Each finger of a prosthetic hand hinges on a base that a prosthetist can take off and replace. Datum: the knuckle axis; x toward the back of the hand, z toward the fingertip.

The frame offers a T-guide, open toward the palm. Its neck is 8.1 mm wide; its foot slot is 11 mm wide and 1.6 mm high, over a floor at z = -11.5, and ends in a half-round centred on x = 1. A 90 degree conical seat, 2.64 mm across at its mouth, is sunk in the floor at x = 0.2. Lock the base from the back of the hand, with a small key.

The finger straddles the base with an 8.3 mm gap and turns 90 degrees on a 3 mm pin. A rod 2.4 mm thick, with an eye of 2.4 mm radius, hangs on a 2 mm pin at x = 4.1, z = 5.8. A nut of 3.5 mm radius, centred on x = -7, rises to z = 0.25.

The knuckle pin carries 910 N. A 44 N side load acts at z = 31. We need 1,600 a year.

The finger's gap sets the width, 8 mm. A slot 2.8 mm wide, open from the top down to z = -3, lets the rod in and leaves two cheeks of 2.6 mm. Each has a 4.5 mm bore for a bearing bush. 910 N on two bushes 2.5 mm long is 40 MPa in the aluminium.

Round the knuckle axis the outline has a 3.2 mm radius. That leaves 0.95 mm of metal outside the bore and 0.3 mm to the nut.

The foot is 10.9 mm wide and fits the T-slot with 0.05 mm a side. For the lock, a 3.1 mm pocket in the underside holds a 3 mm ball over the conical seat. An M3 thread from the back, at z = -8.3, lets the chamfered end of a set screw wedge the ball down, which lifts the foot against the guide's lips. The ball enters by a hole in the front.

Aluminium 7075-T6 is strong enough for these thin eyes and light. The profile and cross holes are milled in one set-up, so both pins stay parallel.

The model, in CadQuery:

```python
"""Knuckle base."""

import math
import cadquery as cq

ROD_BASE = (7.1, 35)
ROD_PIN_D = 2
BUSH_D = 4.5
TONGUE = 8
ROD_SLOT = 2.8
BASE_SLOT = -3
BOSS_R = 3.2
GUIDE_FLOOR = -11.5
TEE_D, TEE_HIGH, TEE_END = 11, 1.6, 1
BALL_D, BALL_AT, LOCK_Z, BASE_BACK, BASE_FRONT = 3, (0.2, -10.7), -8.3, 7.2, -2.1


def polar(radius, angle):
    """(x, z) of a point, its angle counted from +Z toward +X."""
    return radius * math.sin(math.radians(angle)), radius * math.cos(math.radians(angle))


def outline(corners):
    """A wire round (x, z, radius) circles, taken anticlockwise; radius 0 is a sharp corner, a negative one a hollow."""
    lines = []
    for (ax, az, ra), (bx, bz, rb) in zip(corners, corners[1:] + corners[:1]):
        out = math.atan2(bz - az, bx - ax) - math.acos((ra - rb) / math.hypot(bx - ax, bz - az))
        u, v = math.cos(out), math.sin(out)
        lines.append(((ax + ra * u, az + ra * v), (bx + rb * u, bz + rb * v)))
    wire = cq.Workplane("XZ").moveTo(*lines[0][0])
    for (_, b), (c, _) in zip(lines, lines[1:] + lines[:1]):
        wire = wire.lineTo(*b)
        if math.dist(b, c) > 1e-6:
            wire = wire.tangentArcPoint(c, relative=False)
    return wire.close()


BASE_SIDE = [
    (BASE_FRONT, GUIDE_FLOOR + 0.05, 0),
    (BASE_BACK, GUIDE_FLOOR + 0.05, 0),
    (BASE_BACK - 5, 2.5, 5),
    (*polar(*ROD_BASE), 2.4),
    (0, 0, BOSS_R),
    (BASE_FRONT - 2.2, -3.4, -2.2),
]

base = outline(BASE_SIDE).extrude(TONGUE / 2, both=True)

foot = TEE_D / 2 - 0.05
tee = (
    cq.Workplane("XY", origin=(0, 0, GUIDE_FLOOR + 0.05))
    .moveTo(BASE_FRONT, -foot)
    .lineTo(TEE_END, -foot)
    .threePointArc((TEE_END + foot, 0), (TEE_END, foot))
    .lineTo(BASE_FRONT, foot)
    .close()
    .extrude(TEE_HIGH - 0.05)
)

rod_slot = cq.Workplane("XY", origin=(0, 0, BASE_SLOT)).rect(20, ROD_SLOT).extrude(12 - BASE_SLOT)

# Reamed holes across the fingers: pivot and rod
cross_holes = (
    cq.Workplane("XZ")
    .circle(BUSH_D / 2)
    .moveTo(*polar(*ROD_BASE))
    .circle(ROD_PIN_D / 2)
    .extrude(TONGUE / 2, both=True)
)

ball_r = (BALL_D + 0.1) / 2
ball = (
    cq.Workplane("XZ", origin=(BALL_AT[0], 0, GUIDE_FLOOR))
    .polyline([(0, 0), (ball_r, 0), (ball_r, 5), (0, 5 + 0.39 * ball_r)])
    .close()
    .revolve(360, (0, 0), (0, 1))
)
lock = cq.Workplane("ZY", origin=(BASE_BACK, 0, LOCK_Z)).circle(3 / 2).extrude(BASE_BACK - BASE_FRONT)
gate = cq.Workplane("ZY", origin=(BALL_AT[0], 0, LOCK_Z)).circle(ball_r).extrude(BALL_AT[0] - BASE_FRONT)

result = base.union(tee).cut(rod_slot).cut(cross_holes).cut(ball).cut(lock).cut(gate)
```
